Behind each plunger's low-pressure water seal, something must carry that seal's thrust, 190 N, back to the crankcase's bulkhead. That is this part's job.

Measure from the bulkhead's front face. The hole there is 42 mm, with a 48 mm flat round it; the oil seal lies 4 mm inside and must not be touched. A 32 mm slinger disc runs to and fro between 6.7 and 46.3 mm. From 47 to 52 mm sits an oil wick, a 35.5 mm felt disc with 10 mm tabs that pass out above and below. A collar follows; its 35.5 mm spigot enters this part from 52 to 56 mm, and its shoulder bears at 56. Neighbouring cylinders are 53 mm apart. Water drips thrown off the slinger must fall out below. Expect oil, warm water and 9,000 pieces a year.

The thrust is small: 190 N on about 219 mm² of slotted tube is under 1 MPa. That allows a moulding in glass-filled nylon, which stands oil and drips.

It is a tube 56 mm long from the bulkhead, with a wall of about 2.3 mm. A 47.5 mm flange bears on the bulkhead, and a 3.5 mm spigot centres it in the hole, 0.5 mm clear of the oil seal. The bore tapers with the core's draft from 37 to 35.8 mm. This clears the slinger by nearly 2 mm and still centres the wick and the collar's spigot at the front.

Two slots, 12 mm wide and 9 mm deep, are open at the front end, so the wick drops in with its tabs. The lower one continues as a narrower slot, 53 mm long in all and tapering from 4.7 to 3.1 mm in width, that drains the drips. It ends 3 mm from the bulkhead, just clear of the flange, because the slinger runs back to 6.7 mm and the bore's floor falls toward the oil seal. A slot of 34 mm would end 22 mm from the bulkhead, and drips from the last 15 mm of the slinger's run would flow back and stand there. Ribs in the mould's cavity form the slots, so no slide is needed.

The model, in CadQuery:

```python
"""Seal retainer. z runs forward from the bulkhead's front face; +x is down when fitted.

BULKHEAD and WICK_X are measured from the crankshaft's axis.
"""

from math import radians, tan
import cadquery as cq

BULKHEAD = 191
WICK_X = 238
WICK_T = 5
WICK_TAB = 10
RETAINER_D = 41.5
RETAINER_BORE = 37
RETAINER_FLANGE = (47.5, 2.5)
RETAINER_SPIGOT = 3.5
COLLAR_SPIGOT = (35.5, 4)


def drafted(d, z0, z1, angle=1):
    """A boss or core that is d across at z0 and narrows toward z1."""
    r = d / 2
    return (
        cq.Workplane("XZ")
        .polyline([(0, z0), (r, z0), (r - abs(z1 - z0) * tan(radians(angle)), z1), (0, z1)])
        .close()
        .revolve(360, (0, 0, 0), (0, 1, 0))
    )


RETAINER_L = WICK_X + WICK_T + COLLAR_SPIGOT[1] - BULKHEAD


def retainer_bore():
    return drafted(RETAINER_BORE, -RETAINER_SPIGOT, RETAINER_L, 0.6)


tube = (
    drafted(RETAINER_D, 0, RETAINER_L, 0.6)
    .union(drafted(RETAINER_FLANGE[0], 0, RETAINER_FLANGE[1], 2))
    .union(drafted(RETAINER_D, 0, -RETAINER_SPIGOT))
    .cut(retainer_bore())
)
for width, depth, both in ((WICK_TAB + 2, WICK_T + COLLAR_SPIGOT[1], True), (WICK_TAB / 2, 53, False)):  # two slots hold the wick's tabs, and one below drains the slinger's whole run
    top = width / 2
    bottom = top - depth * tan(radians(1))
    slot = (
        cq.Workplane("YZ", origin=(0, 0, RETAINER_L))
        .polyline([(-top, 0), (-bottom, -depth), (bottom, -depth), (top, 0)])
        .close()
        .extrude(RETAINER_D, both=both)
    )
    tube = tube.cut(slot)

result = tube
```
